Each side of the food cabin has a swinging leaf that guests should be able to see through. It must survive knocks from chairs and children.

Angles are from straight ahead, about an upright line 53 mm to the side of the robot's centre; heights are from the leaf's middle. The leaf lies on three hinge arms whose pads are curved to a 196 mm radius, each with three M4 threads at 26.2 degrees: heights −240, 0 and 240, and 24 above and below each. A handle mounts at 108 degrees, ±28, and a steel catch inside at 152 degrees, ±12, both M4.

The column and the rear spine, whose side walls lie 126.5 mm to the side of the robot's centre, flank the opening. Gaps to them must stay under 6 mm. There is room from 365 mm above the middle to 355 below, and the cabin needs 670 mm covered.

It swings 82 degrees about an upright axis 104.3 mm to the side of the robot's centre and 186.9 in front of it; the column's corner is rounded to 22 mm about the same axis. It may warm by 30 °C. 2,000 a year, left and right.

Clear, tough and curved in one direction points to polycarbonate sheet. Acrylic is clearer but cracks when a chair hits it. A 4 mm tinted blank is laid hot over a form, then a router cuts the outline and a jig places the holes. A leaf curved one way needs no mould.

The inside radius is 196 mm, to lie on the hinge pads. The leaf runs from 23.3 to 156.7 degrees, which leaves about 4 mm to column and spine when shut. As it swings, its inner front edge runs 27.1 mm from the hinge axis, so it passes the column's 22 mm corner about 5 mm off. It is 680 mm high with 10 mm corners.

Polycarbonate grows more than the steel shaft behind it. Over the 528 mm between the outer hinge screws, 30 °C makes a difference of about 528 × 30 × 53 × 10⁻⁶ = 0.8 mm, or 0.4 at each end. The holes are therefore 5 mm for M4 screws, which allows 0.5.

All holes are symmetric about mid-height, so the same leaf turned over fits the other side.

The part in FreeCAD (millimetres):

```python
"""Door. The right leaf; turned over, it is the left one. The origin is on the floor under the robot's centre, the front is -y, and the leaf's middle is at z = 720."""

import math
import FreeCAD as App
import Part
from FreeCAD import Vector

LOOSE_HOLE = 5
DOOR_HALF, DOOR_T, DOOR_Z0, DOOR_Z1, DOOR_CORNER = 253, 4, 380, 1060, 10
DOOR_R, DOOR_FROM = 200, 23.3                               # a leaf's angles run round its own centre
DOOR_X, DOOR_TO = DOOR_HALF - DOOR_R, 180 - DOOR_FROM
DOOR_MID = (DOOR_Z0 + DOOR_Z1) / 2
HINGE_PITCH, HINGE_SCREW_PITCH, HINGE_SCREW_ANGLE = 240, 24, 26.2
HINGE_Z = [DOOR_MID + k * HINGE_PITCH for k in (-1, 0, 1)]
HANDLE_ANGLE = 108
HANDLE_SPAN = 56
STRIKER_ANGLE = 152
SIDES = (-1, 1)


def sin(degrees):
    return math.sin(math.radians(degrees))


def cos(degrees):
    return math.cos(math.radians(degrees))


def radial(r, angle, z):
    """A place at radius r and so many degrees from the front."""
    return Vector(r * sin(angle), -r * cos(angle), z)


def on_leaf(r, angle, z):
    """The same about the right leaf's centre."""
    return Vector(DOOR_X, 0, 0) + radial(r, angle, z)


HINGE_SPOTS = [(HINGE_SCREW_ANGLE, z + k * HINGE_SCREW_PITCH) for z in HINGE_Z for k in (-1, 0, 1)]      # (angle, height) of the screws through a leaf
HANDLE_SPOTS = [(HANDLE_ANGLE, DOOR_MID + side * HANDLE_SPAN / 2) for side in SIDES]
STRIKER_SPOTS = [(STRIKER_ANGLE, DOOR_MID + side * HINGE_SCREW_PITCH / 2) for side in SIDES]
DOOR_HOLES = HINGE_SPOTS + HANDLE_SPOTS + STRIKER_SPOTS

outer = [on_leaf(DOOR_R, a, DOOR_Z0) for a in (DOOR_FROM, 90, DOOR_TO)]
inner = [on_leaf(DOOR_R - DOOR_T, a, DOOR_Z0) for a in (DOOR_TO, 90, DOOR_FROM)]
profile = Part.Wire([
    Part.Arc(*outer).toShape(),
    Part.makeLine(outer[-1], inner[0]),
    Part.Arc(*inner).toShape(),
    Part.makeLine(inner[-1], outer[0]),
])
door = Part.Face(profile).extrude(Vector(0, 0, DOOR_Z1 - DOOR_Z0))
door = door.makeFillet(DOOR_CORNER, [e for e in door.Edges if abs(e.Length - DOOR_T) < 0.01])

holes = [
    Part.makeCylinder(LOOSE_HOLE / 2, 3 * DOOR_T, on_leaf(DOOR_R - 2 * DOOR_T, angle, z), radial(1, angle, 0))
    for angle, z in DOOR_HOLES
]

result = door.cut(holes)
Part.show(result)
```
